- Job: ties the rear of a 1.05 kg motor to a cylinder head, as its third fixing point.
- Motor body: a plain steel cylinder, 60 mm across. Its axis is the datum.
- Bolt: M6, at right angles to the axis and 43.4 mm above it. The engine's boss ends about 1 mm to one side of the plane through the axis.
- Load: 10 g vibration on the motor, of which this point takes about half, some 50 N in any direction.
- Room: up to 55 mm from the axis.
- Surroundings: -40 to 140 °C, oil and splash water.
- 100,000 a year.

The bolt stands 13.4 mm off a round body and may be pulled sideways, so the piece needs a stiff upright and a spread foot. One strip of 0.9 mm DC01, folded double at the crest, gives both: two leaves make a 1.8 mm eye, and their ends turn out as feet.

With the eye held square by the bolt, 50 N x 13 mm / 2 on two leaves 14 mm wide gives about 90 MPa.

The feet slope down 9° each side, so that each lies on the cylinder's tangent at its welds. There are four projection welds, 9 mm apart along the body. Zinc plating follows welding.

The 7 mm hole clears an M6 bolt and leaves 3.5 mm of metal at each side. It stands equally far from the fold in both leaves, so they line up, and its edge lies well above the foot bends. The strip narrows to 6 mm at the fold.

CAD program (CadQuery, mm):

```python
"""Lug, as welded to the motor. Heights (y) count from its heel, where the undersides of the feet meet,
30.4 mm above the motor's axis; z runs parallel to that axis."""

from math import atan2, cos, radians, sin, tan
import cadquery as cq

CAN_R = 30
BOLT_HOLE = 7
LUG_T = 0.9
LUG_W = 14
LUG_BEND = 0.75
LUG_GAP = 0.04
LUG_HOLE_Y, LUG_SHOULDER_Y, LUG_NECK_Y = 13, 16, 17.5
CREST_Y, CREST_W, FOLD_R = 19.5, 6, 0.2
FOOT_L, FOOT_CHAMFER, FOOT_ANGLE, FOOT_WELD_SPAN = 8, 1.5, 9, 9
FOOT_WELD = (2.5, 1.6)


def outline(plane, corners):
    """Straight lines through corners (x, y) or (x, y, radius), closed; the first corner is sharp."""
    points = [cq.Vector(*c[:2]) for c in corners]
    line = cq.Workplane(plane).moveTo(*corners[0][:2])
    for i in range(1, len(corners)):
        corner, radius = points[i], corners[i][2:]
        if not radius:
            line = line.lineTo(corner.x, corner.y)
            continue
        r = radius[0]
        back = (points[i - 1] - corner).normalized()
        ahead = (points[(i + 1) % len(points)] - corner).normalized()
        half = back.getAngle(ahead) / 2
        start = corner + back * (r / tan(half))
        end = corner + ahead * (r / tan(half))
        middle = corner + (back + ahead).normalized() * (r / sin(half) - r)
        line = line.lineTo(start.x, start.y).threePointArc((middle.x, middle.y), (end.x, end.y))
    return line.close()


def both_sides(corners):
    """Corners followed by their mirror images across x."""
    return [*corners, *[(x, -y, *r) for x, y, *r in reversed(corners)]]


FOOT_WELD_AT = CAN_R * tan(radians(FOOT_ANGLE))

# One leaf's section; the welding jig squeezes the leaves together below the fold.
top = CREST_Y - LUG_T
back = LUG_GAP / 2
eye = back + FOLD_R
slope = radians(FOOT_ANGLE)
toe = (back + FOOT_L * cos(slope), -FOOT_L * sin(slope))
waist_drop = LUG_T * tan(atan2(eye - back, LUG_NECK_Y - LUG_SHOULDER_Y) / 2)
bend_rise = LUG_T * tan(radians(90 - FOOT_ANGLE) / 2)

section = [
    # back and underside, from the fold to the toe
    (0, top),
    (eye, top, FOLD_R),
    (eye, LUG_NECK_Y, LUG_T),
    (back, LUG_SHOULDER_Y, 2 * LUG_T),
    (back, 0, LUG_BEND + LUG_T),
    toe,
    # front, from the toe to the crest
    (toe[0] + LUG_T * sin(slope), toe[1] + LUG_T * cos(slope)),
    (back + LUG_T, bend_rise, LUG_BEND),
    (back + LUG_T, LUG_SHOULDER_Y - waist_drop, LUG_T),
    (eye + LUG_T, LUG_NECK_Y - waist_drop, 2 * LUG_T),
    (eye + LUG_T, CREST_Y, FOLD_R + LUG_T),
    (0, CREST_Y),
]

blank = (
    outline("YZ", both_sides([(-FOOT_L, LUG_W / 2), (LUG_SHOULDER_Y, LUG_W / 2, LUG_T / 2),
                              (LUG_NECK_Y, CREST_W / 2, LUG_T / 2), (CREST_Y + 1, CREST_W / 2)]))
    .moveTo(LUG_HOLE_Y, 0)
    .circle(BOLT_HOLE / 2)
    .extrude(LUG_W, both=True)
)

# Weld marks sunk in the top of the foot
d = FOOT_WELD[1]
foot = cq.Plane(
    origin=(back + FOOT_WELD_AT * cos(slope), -FOOT_WELD_AT * sin(slope), 0),
    xDir=(0, 0, 1),
    normal=(sin(slope), cos(slope), 0),
)
hollow = cq.Solid.makeCone(0.3 * d, d / 2, d / 5, pnt=cq.Vector(0, 0, LUG_T - d / 5))
hollows = (
    cq.Workplane(foot)
    .pushPoints([(-FOOT_WELD_SPAN / 2, 0), (FOOT_WELD_SPAN / 2, 0)])
    .eachpoint(lambda place: hollow.moved(place), useLocalCoordinates=True)
)

lug = (
    outline("XY", section)
    .extrude(LUG_W / 2, both=True)
    .faces(">X")
    .edges("#Z")
    .chamfer(FOOT_CHAMFER)
    .intersect(blank)
    .cut(hollows)
    .mirror("YZ", union=True)
)

result = lug
```
